This is the fixed contact for one tap. Ten stand in a circle at 36° inside a cylinder of 190 bore radius, and a pair of spring-loaded fingers slides from one to the next, one finger above and one below.

From the cylinder's axis: the fingers are 14 wide and touch between radii 158 and 165, with about 40 N on each face. They're set for a contact 10 thick, and each closes by about 1 mm between contacts. Two such pairs, 18° apart, must both rest fully on the contact at standstill. Keep at least 18 mm of oil between neighbours. A 20 mm copper stem comes in through the wall; its end, from radius 172 to 182, has a slot 10.1 wide for your part. The bore has a groove 10.2 high and 1.5 deep at this level. Current is 350 A, in oil at 100 °C. Yearly need: 9,000.

I cut the blade from 10 mm copper plate, mill its ramps, and silver-plate it with its stem.

Two finger pairs 18° apart, each 14 wide, need about 23° at radius 161. I give the blade 28°, which leaves 8° between neighbours: 21 mm at the inner edge, radius 154. Both ends have ramps 6 long and 2.5 deep on each face, so fingers that have closed by 1 mm each ride up instead of striking a corner. The inner edge is bevelled by the same 2.5.

Outside radius 175 the blade narrows to a heel of 14°. The heel lies in the bore's groove on both sides of the stem and keeps the blade level, which the stem's brazed slot alone would do less surely. A notch 25 wide from radius 182 clears the solid part of the stem.

The working band is 21 × 10 mm, so 350 A gives 1.7 A/mm².

The model, in build123d:

```python
"""Tap blade."""

import math
from build123d import *

TUBE_R = 200
BORE_R = 190
CONTACT_R = 154
CONTACT_OUT = 175
CONTACT_T = 10
FORK_FLOOR = 182
TAP_SPAN = 28
HEEL_SPAN = 14
HEEL_SEAT_R = BORE_R + 1.5
RAMP_L, RAMP_H = 6, 2.5  # lead-in for the fingers, which close by 1 between blades


def polar(r, az, *rest):
    return (r * math.cos(math.radians(az)), r * math.sin(math.radians(az)), *rest)


def outline(points, plane=Plane.XY):
    """A closed sketch; a third number rounds that corner."""
    with BuildSketch(plane) as flat:
        with BuildLine():
            Polyline(*[p[:2] for p in points], close=True)
        make_face()
        for radius in sorted({p[2] for p in points if len(p) > 2}):
            corners = flat.vertices()
            fillet([min(corners, key=lambda v: math.dist((v.X, v.Y), p[:2])) for p in points if p[2:] == (radius,)], radius)
    return flat.sketch


span = TAP_SPAN

half = CONTACT_T / 2
with BuildPart() as p:
    revolve(outline([(CONTACT_R, RAMP_H - half), (CONTACT_R + RAMP_H, -half), (HEEL_SEAT_R, -half), (HEEL_SEAT_R, half), (CONTACT_R + RAMP_H, half), (CONTACT_R, half - RAMP_H)], Plane.XZ.rotated((0, 0, -span / 2))), Axis.Z, span)
    for side in (-1, 1):
        if span > HEEL_SPAN:
            flank = [(CONTACT_OUT, span), (HEEL_SEAT_R + 0.1, HEEL_SPAN), (210, HEEL_SPAN), (210, span + 6), (CONTACT_OUT, span + 6)]
            extrude(outline([polar(r, side * angle / 2) for r, angle in flank]), half, both=True, mode=Mode.SUBTRACT)
        for face in (-1, 1):
            ramp = [(0, face * (half - RAMP_H)), (-side * RAMP_L, face * half), (0, face * half)]
            extrude(outline(ramp, Plane.YZ.rotated((0, 0, side * span / 2))), TUBE_R, mode=Mode.SUBTRACT)
    extrude(outline([(FORK_FLOOR, -12.5, 2.5), (TUBE_R, -12.5), (TUBE_R, 12.5), (FORK_FLOOR, 12.5, 2.5)]), half, both=True, mode=Mode.SUBTRACT)

result = p.part
```
